Design the right-hand support of a two-pole transfer switch. It closes a 63 mm stack of moulded pole housings, carries the shaft's end bearing and stands on the cabinet's back.

Positions are (up, toward door) in mm from the shaft's axis.

- Bearing housing: Ø18 spigot, on the axis, welded on with three short fillets.
- Four M5 tie screws: (−72, −12), (42, 26), (97, −22), (−120, −14).
- Cabinet's back: at −53, with M6 studs at heights −46 and 42, 24 mm outside the stack. The stack's thickness varies.
- The insulating end barrier spans heights −151.5 to 124.5, but from 59 mm forward its top steps down to 84.75. Live bars lie behind it, the front one at (12.5 to 77, 81); the load bar bends round (72, 51) with an outer radius of 8 mm.

An absorber's 700 N acts 52 mm outside the far bearing, 84.5 mm away: 700 × 52 / 84.5 = 430 N here. Tightening a lug pushes the front bar on the barrier with 23 N m / 64.5 mm = 360 N. The cabinet may weigh 26 kg. We need 3,000 a year.

One upright plate with one folded foot does all three jobs. It is laser-cut from 3 mm S355, bent once, and zinc plated after the bearing housing is welded on.

The foot turns outward, because the stack fills the other side. It is 113.5 mm long and reaches 35 mm out, past both studs. Its holes are Ø8 for M6, so the bracket can shift 1 mm either way to follow the stack's real thickness.

The plate backs the thin barrier against the bars' 360 N. It therefore reaches 84 mm forward, behind the front bar. In height it runs from −135 to 108, which keeps earthed steel 16.5 mm inside the barrier's ends. At the barrier's step the steel comes within 5.6 mm of the edge; from the front bar round that edge it is still 7.75 + 3 + 8.5 = 19 mm, but from the load bar's bend only 7.7 + 3 + 5.6 = 16.3 mm.

The bearing's hole is Ø18.2, so its spigot locates the shaft, and the ties have Ø5.5 holes. Three windows with 5 mm corners take out about 5,750 mm² × 3 mm, or 0.14 kg.

The part in FreeCAD (millimetres):

```python
"""End bracket."""

import math

import FreeCAD as App
import Part
from FreeCAD import Vector

CLEAR = {3: 3.4, 4: 4.5, 5: 5.5, 6: 6.6}  # clearance holes by thread
FRAME_T, FRAME_BEND, BASE_V = 3, 4.5, -50
FRAME_FOLD = FRAME_T + FRAME_BEND
FOOT_V = BASE_V - FRAME_T
POLES, POLE_PITCH, BARRIER = 2, 30, 3
STACK = POLES * POLE_PITCH + BARRIER
PLAY = 0.1
TIES = [(-72, -12), (42, 26), (97, -22), (-120, -14)]
END_BOSS = (22, 18, 6)
SHELF_U = 63  # the foot ends one FRAME_FOLD below this height
BASE_U = -58
SIDE_PLATE = [(-135, 22), (-135, -18), (-100, FOOT_V + 3 * FRAME_T), (96, FOOT_V + 3 * FRAME_T), (108, -28), (108, 8), (84, 32), (75, 84), (8, 84)]
BRACKET_FRONT = [(-50, 48)]
BRACKET_WINDOWS = [[(-58, -30), (-22, -30), (-22, 46), (-58, 26)], [(22, -30), (78, -30), (78, 2), (22, 12)], [(-8, 22), (26, 26), (26, 68), (12, 68), (-8, 55)]]
FRAME_STUDS = [(u, -88) for u in (-46, 42)]  # u, w
BRACKET_STUDS = [(u, STACK + 24) for u, _ in FRAME_STUDS]
BRACKET_FOOT, STUD_HOLE, FRAME_CORNER = 35, 7, 5


def outline(points, radius):
    """A polygon that faces +z, with rounded corners."""
    path = [Vector(u, v, 0) for u, v in points]
    arcs = []
    for k, p in enumerate(path):
        a = (path[k - 1] - p).normalize()
        b = (path[(k + 1) % len(path)] - p).normalize()
        half = a.getAngle(b) / 2
        setback = radius / math.tan(half)
        middle = p + (a + b).normalize() * (radius / math.sin(half) - radius)
        arcs.append((p + a * setback, middle, p + b * setback))
    edges = []
    for k, arc in enumerate(arcs):
        edges.append(Part.makeLine(arcs[k - 1][2], arc[0]))
        edges.append(Part.Arc(*arc).toShape())
    return Part.Face(Part.Wire(edges))


def side_plate(foot, front, boss):
    """An upright plate on z = 0 to FRAME_T, with a foot folded toward z = foot."""
    root, top = FOOT_V + 3 * FRAME_T, SHELF_U - FRAME_FOLD
    bend = FOOT_V + FRAME_FOLD

    def at(v, w):
        return Vector(BASE_U, v, w)

    def on_bend(radius):
        reach = radius * math.sqrt(0.5)
        return at(bend - reach, FRAME_FOLD - reach)

    section = Part.Wire([
        Part.makeLine(at(root, 0), at(root, FRAME_T)),
        Part.makeLine(at(root, FRAME_T), at(bend, FRAME_T)),
        Part.Arc(at(bend, FRAME_T), on_bend(FRAME_BEND), at(BASE_V, FRAME_FOLD)).toShape(),
        Part.makeLine(at(BASE_V, FRAME_FOLD), at(BASE_V, foot)),
        Part.makeLine(at(BASE_V, foot), at(FOOT_V, foot)),
        Part.makeLine(at(FOOT_V, foot), at(FOOT_V, FRAME_FOLD)),
        Part.Arc(at(FOOT_V, FRAME_FOLD), on_bend(FRAME_FOLD), at(bend, 0)).toShape(),
        Part.makeLine(at(bend, 0), at(root, 0)),
    ])
    folded = Part.Face(section).extrude(Vector(top - BASE_U, 0, 0))
    plate = outline(SIDE_PLATE + front, FRAME_CORNER).extrude(Vector(0, 0, FRAME_T))
    holes = [Part.makeCylinder(boss[1] / 2 + PLAY, FRAME_T)]
    holes += [Part.makeCylinder(CLEAR[5] / 2, FRAME_T, Vector(u, v, 0)) for u, v in TIES]
    return plate.fuse(folded).removeSplitter().cut(holes)


bracket = side_plate(BRACKET_FOOT, BRACKET_FRONT, END_BOSS)
for opening in BRACKET_WINDOWS:
    bracket = bracket.cut(outline(opening, FRAME_CORNER).extrude(Vector(0, 0, FRAME_T)))
for u, w in BRACKET_STUDS:
    bracket = bracket.cut(Part.makeCylinder(STUD_HOLE / 2 + 0.5, FRAME_T, Vector(u, FOOT_V, w - STACK), Vector(0, 1, 0)))

result = bracket.removeSplitter()
Part.show(result)
```
